Job: close the top of a small column on which a glue head is wound up and down.

Datum is the screw axis at the column's top plane; x right, y back, z up.

- Two upright 10 mm rods at x ±17.5, y 0, enter from below, ends tapped M5. Nothing holds them down at the foot. The carriage sets their pitch, to within 0.2 mm of nominal.
- The back plate is 50 wide and fills y 13 to 25. It ends at z 0 with M5 threads at x ±12, y 19.
- The screw's 6 mm journal passes up to a knob. It runs in a flanged bush, 8 outside with a 4 mm spigot, whose flange lies below z 0.
- Air fittings on the tilting head pass in front: keep behind y -26.

The screw hangs about 10 N on the top face. A hand winding hard against the lower stop makes the screw push the cap up with 300 N. 300 a year.

The cap ties rods, screw and back plate together, so most of its accuracy lies in the pattern of seats underneath. It is milled from aluminium 6061-T6 as a plain 50 x 50 x 12 mm block. It is flush with the back plate at the rear and ends at y -25, clear of the passing fittings.

Rod and bush seats are cut from below in one set-up. One rod seat is round. The other is a slot with 0.2 mm of float each way, so the carriage decides the pitch before the screw is tightened.

Four M5 screws go in from above, two into the rods and two into the back plate. Their heads sink 5.2 mm. Over the 2 mm rod seats 4.8 mm of metal remains.

Only the two rear screws hold the cap down, as the rods can lift. The 300 N push pries about the rear edge: 300 x 25 / 6 = 1250 N, or 625 N a screw, which M5 holds. The journal passes through a 6.5 mm hole and runs only in its bush.

CAD program (build123d, mm):

```python
"""Column cap."""

import math
from typing import NamedTuple
from build123d import *

UP = (0, 0, 1)
DOWN = (0, 0, -1)
RIGHT = (1, 0, 0)
SIDES = (-1, 1)
PITCH = {3: 0.5, 4: 0.7, 5: 0.8, 6: 1, 8: 1.25, 10: 1.5}
CLEARANCE = {3: 3.4, 4: 4.5, 5: 5.5, 6: 6.6}
COUNTERBORE = {3: (6.2, 3.2), 4: (7.5, 4.2), 5: (9.5, 5.2)}
DRILL_POINT = 140
LEAD_IN = 0.4


class Holes(NamedTuple):
    """Like holes that are drilled from the face whose normal is way."""
    kind: str
    way: tuple
    at: list
    d: float
    depth: float
    blind: bool = False
    counterbore: tuple = None
    countersink: float = 0
    core_depth: float = 0
    both_ends: bool = False
    stretch: float = 0


def drilled(way, at, d, depth, **more):
    return Holes("drill", way, at, d, depth, **more)


def for_cap_screws(way, at, m, depth, sunk=None):
    return drilled(way, at, CLEARANCE[m], depth, counterbore=(COUNTERBORE[m][0], sunk or COUNTERBORE[m][1]))


def seats(way, at, d, depth, **more):
    return Holes("seat", way, at, d, depth, True, **more)


def rod_seats(way, xs, z, d, depth):
    """The first rod is located. The second lies in a short slot, finds its pitch from the slider, and is then screwed tight."""
    return [seats(way, [(x, 0, z)], d, depth, stretch=stretch) for x, stretch in zip(xs, (0, ROD_FLOAT))]


SLIDE_W = 50
COLUMN_ROD_D = 10
COLUMN_ROD_PITCH = 35
ROD_SEAT = 2
ROD_FLOAT = 0.2  # each way along the pitch
JOURNAL_D = 6
BUSH_D = 8
BUSH_L = 4
COLUMN_RODS = [side * COLUMN_ROD_PITCH / 2 for side in SIDES]
BUSH_SEAT = seats(DOWN, [(0, 0, 0)], BUSH_D, BUSH_L + 0.2)
BACK_T = 12
CAP_T = 12
BACK_SCREWS = [(side * 12, (SLIDE_W - BACK_T) / 2) for side in SIDES]
CAP_SCREW_HOLES = for_cap_screws(UP, [(x, y, CAP_T) for x, y in (*BACK_SCREWS, *[(x, 0) for x in COLUMN_RODS])], 5, CAP_T)
CAP_HOLES = [CAP_SCREW_HOLES, drilled(UP, [(0, 0, CAP_T)], JOURNAL_D + 0.5, CAP_T),
             *rod_seats(DOWN, COLUMN_RODS, 0, COLUMN_ROD_D, ROD_SEAT), BUSH_SEAT]
STANDING = (Align.CENTER, Align.CENTER, Align.MIN)
CUT = Mode.SUBTRACT


def outline(points, plane=Plane.XY):
    """A face inside the points; a third number is the radius of the arc that ends there."""
    with BuildSketch() as face:
        with BuildLine():
            for a, b in zip(points, [*points[1:], points[0]]):
                RadiusArc(a[:2], b[:2], b[2]) if len(b) > 2 else Line(a[:2], b[:2])
        make_face()
    return plane * face.sketch


def drill(*tables):
    for holes in tables:
        r = holes.d / 2
        core = r - {"tap": PITCH.get(holes.d, 0) / 2, "ream": 0.1}.get(holes.kind, 0)
        mouth = holes.countersink / 2 or (r + LEAD_IN if holes.kind in ("seat", "ream") else 0)
        if holes.counterbore:
            wide, sunk = holes.counterbore[0] / 2, holes.counterbore[1]
            section = [(0, 0), (wide + LEAD_IN, 0), (wide, -LEAD_IN), (wide, -sunk), (r, -sunk)]
        else:
            section = [(0, 0), (mouth, 0), (r, r - mouth)] if mouth else [(0, 0), (r, 0)]
        section += [(r, LEAD_IN - holes.depth), (mouth, -holes.depth)] if holes.both_ends else [(r, -holes.depth)]
        if holes.blind and holes.kind != "seat":
            point = core / math.tan(math.radians(DRILL_POINT / 2))
            section += [(core, -holes.depth), (core, -holes.core_depth), (0, -holes.core_depth - point)]
        else:
            section.append((0, -holes.depth))
        if holes.stretch:
            section = [(0, 0), (mouth, 0), (r - LEAD_IN, -2 * LEAD_IN), (0, -2 * LEAD_IN)]
            with BuildSketch(*[Plane(at, RIGHT, holes.way) for at in holes.at]) as slots:
                SlotCenterToCenter(2 * holes.stretch, holes.d)
            extrude(slots.sketch, -holes.depth, mode=CUT)
        tool = Solid.revolve(outline(section, Plane.XZ).face(), 360, Axis.Z)
        with Locations(*[Plane(at, z_dir=holes.way) for at in holes.at]):
            add(tool, mode=CUT)


with BuildPart() as cap:
    Box(SLIDE_W, SLIDE_W, CAP_T, align=STANDING)
    drill(*CAP_HOLES)

result = cap.part
```
